Fingers turn this part to clamp a 1/8 inch tube in the port of a laboratory waste cap. It screws on an M9 x 1 stem whose flat end is the datum; the stem's thread runs 11 mm down from there, and a fixed hexagon begins at -14.2 mm. On the datum stands a ferrule, 7.5 mm across up to 1.2 mm, then tapering at 25° to the axis to a 4 mm nose at 5 mm. Tightening must drive that nose inwards on the tube, which passes through to the outside. The torque is 0.2 N m and the thrust about 215 N. A second fitting stands 22 mm away, and the pair must pass a 36 mm opening. Nothing may rise more than 15 mm above the datum. Expect solvent vapour, steam at 121 °C and 10,000 pieces a year.

Finger torque has to become a wedge on the ferrule. PTFE suits the solvents and steam. Sawn hexagon bar comes with its grip, and drill, cone tool and tap all enter from the open end.

- **Hexagon:** 12 mm across flats, so 0.2 N m needs 17 N a side. Its corners reach 13.86 mm, and 22 + 13.86 = 35.9 mm passes the opening.
- **Thread:** 7.5 mm in a hole 9 mm deep, which leaves 1.5 mm under the tap. The stem enters 6.2 mm when the ferrule touches. A third of a turn uses 0.33 mm of the 1.3 mm left, so there is thread for retightening.
- **Seat:** a 60° cone, 6.5 mm at its mouth. It is blunter than the ferrule's 50°, so the nose closes first.
- **Solid end:** 4 mm deep round the seat, with a 3.4 mm tube hole and a 0.5 mm lead for the tube's end.

The wall outside the thread is 1.5 mm at the flats.

The part in FreeCAD (millimetres):

```python
"""Nut. z = 0 is the open end."""

import math

import FreeCAD as App
import Part
from FreeCAD import Vector

BORE_D = 3.4
THREAD_D, PITCH = 9, 1  # M9 x 1 between stem and nut
HEX_AF, HEX_FACE_D, HEX_CHAMFER = 12, 11.6, 30
NUT_L = 13
NUT_DEPTH, NUT_THREAD = 9, 7.5
MOUTH_CHAMFER = 0.2
TUBE_LEAD = 0.5  # guides the tube's end into the nut
SEAT_D, SEAT_ANGLE = 6.5, 30  # a cone of 60 degrees included in the nut's solid end


def slope(degrees):
    return math.tan(math.radians(degrees))


TAP_DRILL = THREAD_D - PITCH
HEX_CORNER_D = HEX_AF / math.cos(math.radians(30))


def hexagon(height):
    """A length of hexagon bar with its corners turned off at both ends."""
    face, corners = HEX_FACE_D / 2, HEX_CORNER_D / 2
    points = [
        Vector(corners * math.cos(math.radians(a)), corners * math.sin(math.radians(a)), 0)
        for a in range(0, 360, 60)
    ]
    profile = Part.Face(Part.makePolygon(points + [points[0]]))
    bar = profile.extrude(Vector(0, 0, height))
    wide = face + height / slope(HEX_CHAMFER)
    bar = bar.common(Part.makeCone(face, wide, height))
    return bar.common(Part.makeCone(wide, face, height))


bar = hexagon(NUT_L)
seat_depth = (SEAT_D - BORE_D) / 2 / slope(SEAT_ANGLE)
nut = bar.cut([
    Part.makeCylinder(TAP_DRILL / 2, NUT_DEPTH),
    Part.makeCylinder(THREAD_D / 2, NUT_THREAD),
    Part.makeCone(THREAD_D / 2 + MOUTH_CHAMFER, THREAD_D / 2, MOUTH_CHAMFER),
    Part.makeCylinder(BORE_D / 2, NUT_L),
    Part.makeCone(SEAT_D / 2, BORE_D / 2, seat_depth, Vector(0, 0, NUT_DEPTH)),
    Part.makeCone(BORE_D / 2, BORE_D / 2 + TUBE_LEAD, TUBE_LEAD, Vector(0, 0, NUT_L - TUBE_LEAD)),
])

result = nut.removeSplitter()
Part.show(result)
```
